Four steel leg tubes, 19 mm across with 0.7 mm walls, cross on one pivot. Their centrelines are 30 and 52 mm either side of the middle, with spacers between inner and outer legs. Design the pin that joins them. All the holes are 6.4 mm before painting.

The outer legs push against the inner ones with up to 650 N in all, half on each side. The two pairs must turn freely against each other, through 109°, for years without attention. The pin goes in from one side, after painting, and must never work loose.

When the board is folded, the pin's ends pass between two steel flanges 65 mm from the middle. A 2 mm thick hook then catches the pin 7.5 mm from the middle, so keep it plain there. One per board, 150,000 a year.

A screw and nut could work loose under turning legs, so the pin is a long rivet, 6 mm thick and plain between its ends. It is cold headed from C10C, soft enough to be rolled over, and zinc plated.

It spans 123 mm, the distance over the outer legs. The head is 9 mm across and only 2 mm high, so it ends 63.5 mm from the middle and clears the flange by 1.5 mm. The other end has a 4.4 mm bore. Once the pin is through, this hollow tail is rolled out to a 9 mm rim, 1 mm high. Rolling a hollow end takes little force, so it keeps the pin in without clamping the legs.

If only the facing walls of the tubes carry the load, they are 3.7 mm apart, and the pin bends with 325 × 3.7 / 21.2 mm³ = 57 MPa.

The part in CadQuery (millimetres):

```python
"""Pivot pin."""

import cadquery as cq

TUBE_D = 19
OUTER_X = 52
PIN_D, PIN_HEAD, PIN_HEAD_H = 6, 9, 2
PIN_BORE, PIN_BORE_DEPTH, PIN_RIM_H = 4.4, 1, 1  # semi-tubular tail, rolled over
PIN_GRIP = 2 * OUTER_X + TUBE_D


def headed_pin(d, grip, head, high, tail=0):
    """Along z, with its head on top and a tail that stands out beyond the grip."""
    shank = cq.Workplane("XY").workplane(offset=grip / 2).circle(d / 2).extrude(-grip - tail)
    return (
        cq.Workplane("XY")
        .workplane(offset=grip / 2)
        .circle(head / 2)
        .extrude(high)
        .faces(">Z")
        .edges()
        .fillet(high / 3)
        .union(shank)
    )


rim = (
    cq.Workplane("XY")
    .workplane(offset=-PIN_GRIP / 2)
    .circle(PIN_HEAD / 2)
    .extrude(-PIN_RIM_H)
)
bore = (
    cq.Workplane("XY")
    .workplane(offset=PIN_BORE_DEPTH - PIN_GRIP / 2)
    .circle(PIN_BORE / 2)
    .extrude(-PIN_BORE_DEPTH - PIN_RIM_H)
)
pin = (
    headed_pin(PIN_D, PIN_GRIP, PIN_HEAD, PIN_HEAD_H)
    .union(rim)
    .cut(bore)
    .faces("<Z")
    .edges()
    .fillet(0.8 * PIN_RIM_H)
)

result = pin
```
